Water jets must not get past the joint between a motor's rear bracket, which runs at about 93 °C, and the plastic cover over its encoder. Both follow a 60 mm square with cut-back corners (flats 38 mm wide above and below, 34 mm high at the sides, inner corners at 19.7, 22 mm from the axis); the bracket's face reaches 0.9 mm outside that line, and the cover's 2 mm rim reaches 1.3 mm outside it, with inner walls 29.3 mm from the axis on three sides and, from 0.6 mm above the rim, 27.6 mm below. Four bosses, 6.2 mm across at ±26.5, ±14.5 mm, stand up from the bracket inside 8.6 mm columns of the cover and hold the rim 1.6 mm off the face; 20,000 a year.

The gap is fixed at 1.6 mm by the bosses, so the gasket's thickness alone sets the squeeze. At 2 mm it is pressed by 20 %, however hard the screws are tightened. FKM is chosen because the bracket stays near 93 °C, close to the limit of common nitrile rubber.

The ring follows the bracket's edge and is about 1.7 mm wide along the flats. It widens at the four columns and closes round each boss, so water that comes down a screw hole is stopped there too.

So narrow a ring would bow outward when squeezed. Four lips, 18 mm long and 1.2 mm thick, therefore stand 2.5 mm above it inside the cover's walls and hold it back. The lower lip sits further in, where that wall is, and a flat bridge joins it to the ring. Moulding makes ring and lips in one piece.

CAD program (FreeCAD, mm):

```python
"""Cover gasket."""

import FreeCAD as App
import Part
from FreeCAD import Vector

body_half, body_side, body_ear, body_knee = 30, 17, 19, (19.7, 22)
edge_r, root_r = 1, 3
band_flare = 0.9
cover_boss_d = 6.2
cover_grow = 1.3
cover_belly = 29.6
cover_wall = 2
cover_screw_x, cover_screw_y, column_d = 26.5, 14.5, 8.6
gasket_t = 2
gasket_lip = (1.2, 18, 4.5)


def corners(x, y):
    return [(x, y), (-x, y), (-x, -y), (x, -y)]


cover_holes = corners(cover_screw_x, cover_screw_y)


def upright_edges(shape):
    """The vertical edges, nearest to the axis first."""
    edges = [e for e in shape.Edges if e.BoundBox.ZLength > gasket_t / 2]
    return sorted(edges, key=lambda e: e.CenterOfMass.Length)


def outline(grow=0, edge=None):
    """The body's section, moved out by grow, as a plate of the gasket's thickness."""
    quarter = [(body_half, body_side), body_knee, (body_ear, body_half)]
    half = quarter + [(-x, y) for x, y in reversed(quarter)]
    points = [Vector(x, y, 0) for x, y in half + [(-x, -y) for x, y in half]]
    face = Part.Face(Part.makePolygon(points + points[:1]))
    if grow:
        face = face.makeOffset2D(grow, 2)
    plate = face.extrude(Vector(0, 0, gasket_t))
    plate = plate.makeFillet(edge or edge_r + grow / 2, upright_edges(plate)[4:])
    return plate.makeFillet(root_r - grow, upright_edges(plate)[:4])


def pins(d):
    return [Part.makeCylinder(d / 2, gasket_t, Vector(x, y, 0)) for x, y in cover_holes]


def wall_box(length, width, height, x, angle):
    """A box from x outwards, centred on the wall at the given angle."""
    box = Part.makeBox(length, width, height, Vector(x, -width / 2, 0))
    return box.rotated(Vector(0, 0, 0), Vector(0, 0, 1), angle)


opening = outline(cover_grow - cover_wall - 0.1, edge=1.2).cut(pins(column_d))
gasket = outline(band_flare).cut(opening).cut(pins(cover_boss_d))

wall = body_half + cover_grow - cover_wall
# lips inside the cover's four walls keep it from bowing out
lips = [wall_box(*gasket_lip, wall - gasket_lip[0], angle) for angle in (0, 90, 180)]
belly_wall = cover_belly - cover_wall
lips.append(wall_box(*gasket_lip, belly_wall - gasket_lip[0], 270))
lips.append(wall_box(cover_wall, gasket_lip[1], gasket_t, belly_wall, 270))

result = gasket.multiFuse(lips).removeSplitter()
Part.show(result)
```
